Background: on a drill sharpening jig, a hinged jaw holds the drill, and the user tightens it from above with the fingers. This is the part the user turns.

Heights are from the top of the zinc boss that guides it.

- The boss has an M6 × 1 thread, 6.2 mm long, right through.
- With no drill in place, the jaw's steel hood is 27.8 mm below the top of the boss. With the largest drill it rises close to the boss's underside.
- Push on the hood with about 290 N from a finger torque of 0.35 N m, and stay tight while grinding.
- Nothing limits the height above the boss, but the grip should stay slim so it does not crowd the hand.
- Dusty, dry workshop.
- 20,000 a year.

At 0.35 N m an M6 thread pushes with about 0.35 / (0.2 × 0.006) = 290 N, and its fine helix locks by friction, so no lock nut is needed.

The screw is 36.5 mm long under the head. When it reaches the empty jaw, 27.8 mm down, the head still stands 8.7 mm above the boss, with room for fingertips. The full thread ends 8.6 mm under the head, just at the top of the boss in that position, so the run-out never has to enter the tapped hole.

It is cold headed from C10C steel and the thread is rolled. The head is 11 mm across, about twice the wire, which heading can form, and 4.5 mm high with a diamond knurl for grip. A chamfered tip starts easily in the thread. The finish is blackening, thin enough not to tighten the thread.

CAD program (FreeCAD, mm):

```python
"""Clamp screw."""

import math

import FreeCAD as App
import Part
from FreeCAD import Vector

M6, M6_BLANK, RUN_OUT = 6, 5.35, 1.8
KNOB_D, KNOB_H, CLAMP_L, CLAMP_PLAIN = 11, 4.5, 36.5, 6
KNURLS, KNURL = 20, 0.25

plain = CLAMP_PLAIN
length = CLAMP_L
cone = plain + (M6 - M6_BLANK) * 1.2

# Half outline from the tip up: a rolled M6 thread, its run-out, a plain neck up to z = 0, and the knob
shank = Part.makePolygon([
    Vector(0, 0, KNOB_H),
    Vector(0, 0, -length),
    Vector(2.2, 0, -length),
    Vector(M6 / 2, 0, (M6 / 2 - 2.2) - length),
    Vector(M6 / 2, 0, -cone - RUN_OUT),
    Vector(M6_BLANK / 2, 0, -cone - RUN_OUT),
    Vector(M6_BLANK / 2, 0, -cone),
    Vector(M6 / 2, 0, -plain),
    Vector(M6 / 2, 0, 0),
    Vector(KNOB_D / 2 - 0.8, 0, 0),
])
s = math.sqrt(0.5)
lower_arc = Part.Arc(
    Vector(KNOB_D / 2 - 0.8, 0, 0),
    Vector(KNOB_D / 2 - 0.8 + 0.8 * s, 0, 0.8 - 0.8 * s),
    Vector(KNOB_D / 2, 0, 0.8),
).toShape()
side = Part.makeLine(Vector(KNOB_D / 2, 0, 0.8), Vector(KNOB_D / 2, 0, KNOB_H - 1.2))
upper_arc = Part.Arc(
    Vector(KNOB_D / 2, 0, KNOB_H - 1.2),
    Vector(KNOB_D / 2 - 1.2 + 1.2 * s, 0, KNOB_H - 1.2 + 1.2 * s),
    Vector(KNOB_D / 2 - 1.2, 0, KNOB_H),
).toShape()
top = Part.makeLine(Vector(KNOB_D / 2 - 1.2, 0, KNOB_H), Vector(0, 0, KNOB_H))
outline = Part.Wire(shank.Edges + [lower_arc, side, upper_arc, top])
screw = Part.Face(outline).revolve(Vector(0, 0, 0), Vector(0, 0, 1), 360)

# Diamond knurl
for hand in (-1, 1):
    groove = Part.makeBox(0.7, 0.7, KNOB_H, Vector(-0.35, -0.35, -KNOB_H / 2))
    groove.rotate(Vector(0, 0, 0), Vector(0, 0, 1), 45)
    groove.rotate(Vector(0, 0, 0), Vector(1, 0, 0), 30 * hand)
    groove.translate(Vector(KNOB_D / 2 + 0.5 - KNURL, 0, KNOB_H / 2 - 0.2))
    grooves = [
        groove.rotated(Vector(0, 0, 0), Vector(0, 0, 1), i * 360 / KNURLS)
        for i in range(KNURLS)
    ]
    screw = screw.cut(grooves).removeSplitter()

result = screw
Part.show(result)
```
